An outdoor robot's electronics bay breathes through 54 mm holes in its upright sheet walls. Over each hole, on the outside, we need a part that lets air through, keeps out rain and spray, and holds a foam filter 60 mm across and 6 mm thick flat against the wall; the filter is changed from inside, through the hole. The part is bonded to the wall with elastic adhesive.

From the hole's centre on the wall's outer face, the body's side lies 25 mm out, a flange 68 mm above, a mudguard 129 mm below, and other parts about 42 mm to either side. Some walls carry two fan nuts, 8 mm across and 2 mm high, on either diagonal at 25 mm sideways and 25 mm up or down. It sees -20 to 50 °C, and 600 are needed a year.

Water comes from above and outside, so the cowl is closed there and open only below. At 600 a year, with thin ribs inside, I mould it in ASA with 2 mm walls. It is 80 mm wide, 97 high and 21 deep, leaving 4 mm to the body's side.

Two baffles slope down from the side walls and leave a 34 mm gap. A 42 mm wide peaked baffle stands below that gap, so a drop flying straight up meets one of them, and each baffle drains downward. The air's narrowest way, between the peaked baffle and the tips of the two above it, is about 2 × 16 × 19 = 610 mm².

Two upright ribs, 12 mm either side of centre, hold the filter. They are cut back 6 mm over a 60 mm circle, so the pad sits between them and the wall and can be plucked out through the hole. The nuts fit between ribs and walls. Everything points straight out from the wall, and the ribs thicken from 1.1 mm toward the roof, so a plain two-part mould releases it.

The part in build123d (millimetres):

```python
"""Vent cowl. Open below, behind staggered baffles that drain downward. Two ribs hold the filter pad, which is plucked out through the wall's hole.
The origin is the hole's centre on the wall's outer face; y is up, and z points out from the wall."""

import math
from build123d import *

SIDES = (-1, 1)
FAN = (60, 25)
FILTER_T = 6
COWL_T, COWL_RIB, COWL_RIB_X, COWL_SECTIONS = 2, 1.1, 12, [(0, 80, -61, 36), (21, 78, -60, 28)]  # out from the wall: width, bottom and top from the hole's centre
COWL_BAFFLES = [[(-38, -36), (-17, -40)], [(17, -40), (38, -36)], [(-21, -59), (0, -53), (21, -59)]]


def path(corners, close=False):
    """Lines through corners (x, y), rounded where a corner has a radius as its third number."""
    points, ends = [Vector(*c[:2]) for c in corners], []
    for k, (corner, p) in enumerate(zip(corners, points)):
        if len(corner) < 3 or not corner[2]:
            ends.append((p, None, p))
            continue
        a, b = (points[k - 1] - p).normalized(), (points[(k + 1) % len(points)] - p).normalized()
        half = math.acos(a.dot(b)) / 2
        leg = corner[2] / math.tan(half)
        ends.append((p + a * leg, p + (a + b).normalized() * corner[2] * (1 / math.sin(half) - 1), p + b * leg))
    edges = []
    for k, (start, mid, end) in enumerate(ends):
        if mid is not None:
            edges.append(Edge.make_three_point_arc(start, mid, end))
        onward = ends[(k + 1) % len(ends)][0]
        if (close or k + 1 < len(ends)) and (onward - end).length > 1e-6:
            edges.append(Edge.make_line(end, onward))
    return Wire(edges)


def area_of(corners):
    return sum(a[0] * b[1] - a[1] * b[0] for a, b in zip(corners, [*corners[1:], corners[0]])) / 2


def outline(corners):
    """The face inside a closed path."""
    return Face(path(corners if area_of(corners) > 0 else corners[::-1], close=True))


def rounded(width, height, radius, x=0, y=0):
    return outline([(x + i * width / 2, y + k * height / 2, radius) for i, k in ((1, -1), (1, 1), (-1, 1), (-1, -1))])


def drill(plane, points, diameter, depth, sink=0, point=False):
    """Holes into the piece being built, from the plane downward; sink: a 90 degree countersink; point: the drill's cone."""
    r = diameter / 2
    mouth = [(sink / 2, 0), (r, r - sink / 2)] if sink else [(r, 0)]
    tool = Solid.revolve(Plane.XZ * outline([(0, 0), *mouth, (r, -depth), (0, -depth - 0.364 * r * point)]), 360, Axis.Z)
    add([tool.moved(plane.location * Pos(*p)) for p in points], mode=Mode.SUBTRACT)


def level(z):
    return Plane.XY.offset(z)


def cowl_body(wall):
    """The cowl's outside, or with a wall its room, which is open below."""
    sections = [level(max(z - wall, 0)) * rounded(width - 2 * wall, top - bottom, 0, 0, (top + bottom) / 2 - wall) for z, width, bottom, top in COWL_SECTIONS]
    return Solid.make_loft([section.outer_wire() for section in sections], ruled=True)


ribs = [outline([*baffle, *((x, y + COWL_RIB) for x, y in baffle[::-1])]) for baffle in COWL_BAFFLES] + [rounded(COWL_RIB, FAN[0] + 10, 0, s * COWL_RIB_X, 4) for s in SIDES]
with BuildPart() as part:
    add(cowl_body(0))
    add(cowl_body(COWL_T), mode=Mode.SUBTRACT)
    extrude(ribs, COWL_SECTIONS[-1][0] - COWL_T / 2, taper=-0.6)
    add(cowl_body(0), mode=Mode.INTERSECT)
    drill(level(FILTER_T), [(0, 0)], FAN[0], FILTER_T)

result = part.part
```
